In a robot's wrist, this part carries the torque of a reducer into the next link, with 70 N m at peak and speeds up to 180°/s. Take the reducer's output face as datum: the output ring is 60 mm across with 16 M3 threads on a 54 mm circle, and a lip seal runs on a 68 mm diameter from 1 to 3 mm on the reducer's side. On the other side the next link's face lies 3 mm away, with a 72 mm bore 10.5 mm deep, six M3 countersunk screws pointing inward 5 mm deep and, midway between two of them, a slot for a 4 mm clocking dowel centred 4 mm deep. A 12 mm cable tube is held on the axis, ending 4 mm below the datum, with a cable bushing for a 10 mm hole behind it. 450 a year.

The reducer, seal and link must share one axis, so the part is turned from 6061-T6 bar and then drilled.

A 60 mm recess, 5 mm deep, centres it on the output ring, and the rim round that recess is the seal's 68 mm track. At 180°/s the lip rubs at only 0.1 m/s, so heat is no trouble, but a bare track would be too soft: 6061-T6 has about 95 HB, where a lip seal wants some 30 HRC (about 290 HB, or 300 HV) even at low speed, and grit under the lip would wear a groove that leaks. So the track is hard-anodised 0.03 mm thick, which gives it about 400 HV, and polished, with the other fits and threads masked. It is turned to 67.97 mm first, as half the layer grows outward; the model below shows it finished, 68 mm across.

The disc is 5 mm thick: 4 mm of seat for the cable tube and a 1 mm stop with the 10 mm hole. Sixteen M3 screws at about 2 kN each hold 16 × 2,000 × 0.15 × 0.027 = 130 N m by friction, against 70.

The spigot is 71.94 mm across and 10 mm long, with a 6 mm wall for the six M3 threads. At 70 N m each screw takes 324 N in shear. A 76 mm shoulder rests on the link's face, and a cross hole takes the dowel.

The part in CadQuery (millimetres):

```python
"""Small output flange."""

import cadquery as cq

CLEAR = {2: 2.4, 2.5: 2.9, 3: 3.4, 4: 4.5, 5: 5.5, 6: 6.6, 8: 9, 10: 11}
SLIP = 0.06
BOND = 0.06
LEAD_IN = 0.4

# collar
BORE, DEPTH, WALL, M, N = 72, 10, 6, 3, 6
CLOCK_D, CLOCK_Z = 4, 4

# conduit
TUBE, TUBE_WALL, TUBE_STOP = 12, 1, 1

# joint
GAP = 3
OUT, OUT_PCD = 60, 54
PLATE = 5
OUT_SCREWS = 16


def output_flange_profile():
    """As finished: the seal's track, round the nose, is turned 0.03 smaller, then hard-anodised 0.03 thick and polished."""
    nose, seat, stop = OUT / 2 + 4, (TUBE + BOND) / 2, TUBE_STOP - PLATE
    bore = TUBE / 2 - TUBE_WALL
    inner, spigot, rim = BORE / 2 - WALL, (BORE - SLIP) / 2, BORE / 2 + 2
    end = -GAP - DEPTH
    return [
        (bore, -PLATE + LEAD_IN), (bore + LEAD_IN, -PLATE),
        (inner, -PLATE),
        (inner, end + LEAD_IN), (inner + LEAD_IN, end),
        (spigot - 0.6, end), (spigot, end + 0.6),
        (spigot, -GAP),
        (rim, -GAP),
        (rim, -1.4 - 0.3), (rim - 0.3, -1.4),
        (nose, -1.4),
        (nose, 5 - 0.8), (nose - 0.8, 5),
        (OUT / 2 + LEAD_IN, 5), (OUT / 2, 5 - LEAD_IN),
        (OUT / 2, 0),
        (seat + LEAD_IN, 0), (seat, -LEAD_IN),
        (seat, stop),
        (bore, stop),
    ]


def radial_drill(d, z):
    """A drill through the spigot's wall, on the +X side."""
    return cq.Workplane("YZ", origin=(BORE / 2, 0, z)).circle(d / 2).extrude(-(WALL + 1))


def flange_dowel():
    """The joint's zero: the absolute encoder is set to it on the test bench, so a joint can be changed without teaching the arm anew."""
    return radial_drill(CLOCK_D, -GAP - CLOCK_Z)


part = (
    cq.Workplane("XZ")
    .polyline(output_flange_profile())
    .close()
    .revolve(360, (0, 0, 0), (0, 1, 0))
)

out_screws = (
    cq.Workplane("XY")
    .polarArray(OUT_PCD / 2, 180 / OUT_SCREWS, 360, OUT_SCREWS)
    .circle(CLEAR[M] / 2)
    .extrude(-PLATE)
)
part = part.cut(out_screws)

collar_screw = radial_drill(M, -GAP - DEPTH / 2)
for k in range(N):
    part = part.cut(collar_screw.rotate((0, 0, 0), (0, 0, 1), (k + 0.5) * 360 / N))

part = part.cut(flange_dowel())

result = part
```
